People will stand near this quadcopter, and it will hit walls. The guard surrounds its four propellers.
- Datum: craft centre, mm. Propellers of 45 mm diameter turn about (±29, ±29), with their blades at the guard's own height.
- The guard is held at four points, (0, ±29) and (±35.6, 0), by M2 threads. Legs of 4 mm diameter bear on it from below. Standoffs of 3.5 mm bear from above at all but the front point, which has a screw head of 3.8 mm.
- A video unit fills the middle at this height, out to 22 mm from the centre along both axes.
- Loads on the rim round one propeller: 50 N head-on and 20 N from below, with no lasting bend.
- It may be 125 mm square at most, and should be light.
- 200 a year.

Four rings of 47 mm bore leave 1 mm round the blades. Each is 2.3 mm wide and 2 mm thick. The middle is cut out as one 66 x 52.8 mm opening, which clears the video unit and leaves each ring about 265 degrees of cover. The whole is 109.6 mm square.

At 50 N a closed ring of this size would see 0.318 x 50 x 24.65 = 390 N mm, or 220 MPa. That calls for 7075-T6, which yields near 500 MPa. The open ring should be tested, and will probably touch the blades before it yields.

The 20 N from below is harder on the ring. If the nearer bridge took it all, the thin part, which starts 59 degrees round from the load, would see 20 x 24.65 x sin 59° = 420 N mm of bending and 20 x 24.65 x (1 - cos 59°) = 240 N mm of twist. Together they make about 340 MPa, which 7075-T6 still bears. The test should include this load.

The rings meet in bridges at the four fixing points, with 2.6 mm from each hole's centre to the inner edge, so a 4 mm leg seats fully. Rounded waists outside the bridges blend ring into ring.

It is routed from sheet. The inside is cut first, while the surrounding sheet still steadies the thin rings.

The part in FreeCAD (millimetres):

```python
"""Guard."""

import math
import FreeCAD as App
import Part
from FreeCAD import Vector

MOTOR_XY = 29  # rotor axes from both centre lines
PLATE_T = 2
POST_X = 35.6  # front and rear legs; the side ones stand between the motors
M2_CLEAR = 2.2
POSTS = [(0, -MOTOR_XY), (0, MOTOR_XY), (POST_X, 0)]
LEGS = [*POSTS, (-POST_X, 0)]  # the camera hangs where a fourth standoff would be
RING_IN, RING_OUT = 23.5, 25.8
SIDE_WAIST_R, END_WAIST_R = 4.5, 8
BRIDGE = 2.6  # from a leg's axis to the inner edge
BRIDGE_R = 1.5
GUARD_HOLES = {M2_CLEAR: LEGS}


def drill(shape, holes):
    for diameter, places in holes.items():
        for x, y in places:
            shape = shape.cut(Part.makeCylinder(diameter / 2, PLATE_T + 2, Vector(x, y, -1)))
    return shape


def arc(start, middle, end):
    return Part.Arc(start, middle, end).toShape()


def plate(edges):
    wire = Part.Wire(Part.sortEdges(edges)[0])
    return Part.Face(wire).extrude(Vector(0, 0, PLATE_T))


def guard_plate():
    def waist(radius):
        """How far out a blend of this radius between two rings has its centre, and how far out and aside it meets a ring."""
        rise = math.sqrt((RING_OUT + radius) ** 2 - MOTOR_XY ** 2)
        share = radius / (RING_OUT + radius)
        return MOTOR_XY + rise, MOTOR_XY + rise * (1 - share), MOTOR_XY * share

    def rounding(centre, on_edge):
        """Where a bridge's corner arc meets the ring, its middle, and where it meets the straight edge."""
        on_ring = motor + (centre - motor) * (RING_IN / (RING_IN + BRIDGE_R))
        out = (on_ring - centre) + (on_edge - centre)
        return on_ring, centre + out * (BRIDGE_R / out.Length), on_edge

    side_y, side_reach, side_half = waist(SIDE_WAIST_R)
    end_x, end_reach, end_half = waist(END_WAIST_R)
    motor = Vector(MOTOR_XY, MOTOR_XY, 0)
    diagonal = Vector(math.sqrt(0.5), math.sqrt(0.5), 0)

    # inner edges of the bridges, and the centres of their corner arcs
    inner_x = POST_X - BRIDGE
    inner_y = MOTOR_XY - BRIDGE
    corner_y = inner_y + BRIDGE_R
    corner_x = MOTOR_XY - math.sqrt((RING_IN + BRIDGE_R) ** 2 - (corner_y - MOTOR_XY) ** 2)
    side_corner = rounding(Vector(corner_x, corner_y, 0), Vector(corner_x, inner_y, 0))
    end_corner_x = inner_x + BRIDGE_R
    end_corner_y = MOTOR_XY - math.sqrt((RING_IN + BRIDGE_R) ** 2 - (end_corner_x - MOTOR_XY) ** 2)
    end_corner = rounding(Vector(end_corner_x, end_corner_y, 0), Vector(inner_x, end_corner_y, 0))

    outer_ring = (Vector(side_half, side_reach, 0), motor + diagonal * RING_OUT, Vector(end_reach, end_half, 0))
    inner_ring = (side_corner[0], motor + diagonal * RING_IN, end_corner[0])

    outer, inner = [], []
    for sx in (1, -1):
        for sy in (1, -1):
            outer.append(arc(*[Vector(sx * p.x, sy * p.y, 0) for p in outer_ring]))
            for points in (side_corner, inner_ring, end_corner):
                inner.append(arc(*[Vector(sx * p.x, sy * p.y, 0) for p in points]))
    for s in (1, -1):
        outer.append(arc(Vector(-side_half, s * side_reach, 0),
                         Vector(0, s * (side_y - SIDE_WAIST_R), 0),
                         Vector(side_half, s * side_reach, 0)))
        outer.append(arc(Vector(s * end_reach, -end_half, 0),
                         Vector(s * (end_x - END_WAIST_R), 0, 0),
                         Vector(s * end_reach, end_half, 0)))
        inner.append(Part.makeLine(Vector(-corner_x, s * inner_y, 0), Vector(corner_x, s * inner_y, 0)))
        inner.append(Part.makeLine(Vector(s * inner_x, -end_corner_y, 0), Vector(s * inner_x, end_corner_y, 0)))
    return plate(outer).cut(plate(inner))


guard = drill(guard_plate(), GUARD_HOLES)

result = guard
Part.show(result)
```
